The front beam of a racking truck, with its handles, must stay earthed while the truck moves 600 mm past it. I want a sliding contact between the truck and a steel bar fixed to the beam.

Take the bar's side face as x = 0 and the face of the truck's guide block, through which the bar slides, as y = 0. The block is acetal, 8 mm thick. An M5 screw at x = 9, at the bar's mid-height, runs through it and the truck's steel front to a nut, and is free to hold the part. The bar is 30 mm high and zinc-plated. A notch in its top edge, which passes the contact, comes down to 2 mm above mid-height. At the end of travel a screw head on the bar comes within 30 mm of the block.

About 10 N of contact force is enough. Indoor, with some condensation; 500 a year.

A leaf does this in one piece: phosphor bronze, because it must be both spring and conductor. It is 0.5 mm thick and 10 mm wide, cut flat and bent, with a 5.5 mm hole for the M5 screw. The block insulates, so the current goes on to the truck's steel front through this screw and its nut. Acetal creeps under the screw's force, so a conical spring washer must go under the nut to keep this joint tight.

From its foot the leaf runs 18 mm along the bar to a crown that rubs on the side face. The last few millimetres turn away from the bar, so the tip cannot dig in when the travel reverses. In all it reaches about 22 mm from the block, short of the screw head.

At 18 mm free length the leaf's rate is about 5.6 N/mm, so 10 N takes 1.8 mm of deflection. With the first bend at 80° the leaf would be set 0.3 mm into the bar, less 0.05 mm for the rounding of the crown, and would press with only 0.25 × 5.6 = 1.4 N. So this bend is opened to 75.5°, which sets the free leaf, as modelled here, 1.9 mm into the bar. The rounding of the crown takes 0.08 mm of that, and so it presses with 1.82 × 5.6 = 10.2 N. The stress at the bend is 10.2 × 18 / 0.417 = 440 MPa, which calls for spring-hard strip.

Centred on the bar, the leaf keeps 7 of its 10 mm on steel while the notch goes by.

The model, in build123d:

```python
"""Earthing spring. It wipes the steel bar, and so earths the front beam and the handles over the whole travel.

The bar's side face is x = 63 here, the guide block's face is y = 519 and the bar's mid-height is z = 115; the leaf runs from the block toward -y.
"""

import math
from build123d import *

SIDES = (-1, 1)
CLEAR = {3: 3.4, 4: 4.5, 5: 5.5, 6: 6.6, 8: 9, 10: 11, 12: 13.5, 16: 17}  # clearance holes
O = (0, 0)
PAN_T = 3
PAN_Y = 530
NUT_FACE_Y = PAN_Y - PAN_T
GUIDE_BAR_X = 60
GUIDE_BAR_T = 6
GUIDE_BAR_Z = 115
BAR_GUIDE_T, BAR_GUIDE_SCREW = 8, 12
LEAF_T, LEAF_W, LEAF_L, LEAF_PRESS = 0.5, 10, 18, 1.9  # the earthing spring, drawn free: the bar pushes its crown back, for 10 N
BAR_GUIDE_SCREWS = [(s * GUIDE_BAR_X + t * BAR_GUIDE_SCREW, GUIDE_BAR_Z) for s in SIDES for t in SIDES]
X, Y, Z = Vector(1, 0, 0), Vector(0, 1, 0), Vector(0, 0, 1)
CUT = Mode.SUBTRACT


def outline(*corners):
    """A face in the XY plane through corners (u, v) or (u, v, radius)."""
    if sum(a[0] * b[1] - a[1] * b[0] for a, b in zip(corners, corners[1:] + corners[:1])) < 0:
        corners = corners[::-1]
    points, runs = [Vector(c[0], c[1]) for c in corners], []
    for k, (corner, p) in enumerate(zip(corners, points)):
        if len(corner) == 2:
            runs.append([p])
            continue
        a, b = (points[k - 1] - p).normalized(), (points[(k + 1) % len(points)] - p).normalized()
        half = math.acos(a.dot(b)) / 2
        leg, sag = corner[2] / math.tan(half), corner[2] / math.sin(half) - corner[2]
        runs.append([p + a * leg, p + (a + b).normalized() * sag, p + b * leg])
    edges = []
    for run, following in zip(runs, runs[1:] + runs[:1]):
        if len(run) == 3:
            edges.append(Edge.make_three_point_arc(*run))
        if (following[0] - run[-1]).length > 1e-6:
            edges.append(Edge.make_line(run[-1], following[0]))
    return Face(Wire(edges))


def folded(thickness, *middle, radius=1):
    """The section of a sheet along its middle line, bent at an inside radius of so many thicknesses."""
    points = [Vector(*p) for p in middle]
    ways = [(b - a).normalized() for a, b in zip(points, points[1:])]
    faces = {1: [], -1: []}
    for p, before, after in zip(points, ways[:1] + ways, ways + ways[-1:]):
        mitre, turn = Z.cross(before + after) / (1 + before.dot(after)), before.cross(after).Z
        for s in SIDES:
            q = p + mitre * (s * thickness / 2)
            faces[s].append((q.X, q.Y, thickness * (radius if s * turn > 0 else radius + 1)) if abs(turn) > 1e-9 else (q.X, q.Y))
    return outline(*faces[1], *faces[-1][::-1])


def prism(face, axis, start, end, mode=Mode.ADD):
    """Extrudes a face along an axis; its (u, v) are the other two coordinates in the order x, y, z."""
    plane, way = {"x": (Plane.YZ.offset(start), X), "y": (Plane.XZ.offset(-start), Y), "z": (Plane.XY.offset(start), Z)}[axis]
    extrude(plane * face, amount=end - start, dir=way, mode=mode)


def rounds(d, axis, start, end, *places, mode=Mode.ADD):
    """Cylinders along an axis, at places given by the other two coordinates."""
    k, turn = {"x": (0, (0, 90, 0)), "y": (1, (90, 0, 0)), "z": (2, (0, 0, 0))}[axis]
    with Locations(*[(*p[:k], (start + end) / 2, *p[k:]) for p in places or [O]]):
        Cylinder(d / 2, abs(end - start), rotation=turn, mode=mode)


def holes(d, axis, start, end, *places):
    rounds(d, axis, start, end, *places, mode=CUT)


seat, crown, screw = NUT_FACE_Y - BAR_GUIDE_T - LEAF_T / 2, GUIDE_BAR_X + (GUIDE_BAR_T + LEAF_T) / 2 - LEAF_PRESS, BAR_GUIDE_SCREWS[-1]
with BuildPart() as leaf:
    prism(folded(LEAF_T, (screw[0] + 7, seat), (screw[0] - 6, seat), (crown, seat - LEAF_L), (crown + 2, seat - LEAF_L - 4), radius=2), "z", screw[1] - LEAF_W / 2, screw[1] + LEAF_W / 2)
    holes(CLEAR[5], "y", seat - LEAF_T, seat + LEAF_T, screw)

result = leaf.part
```
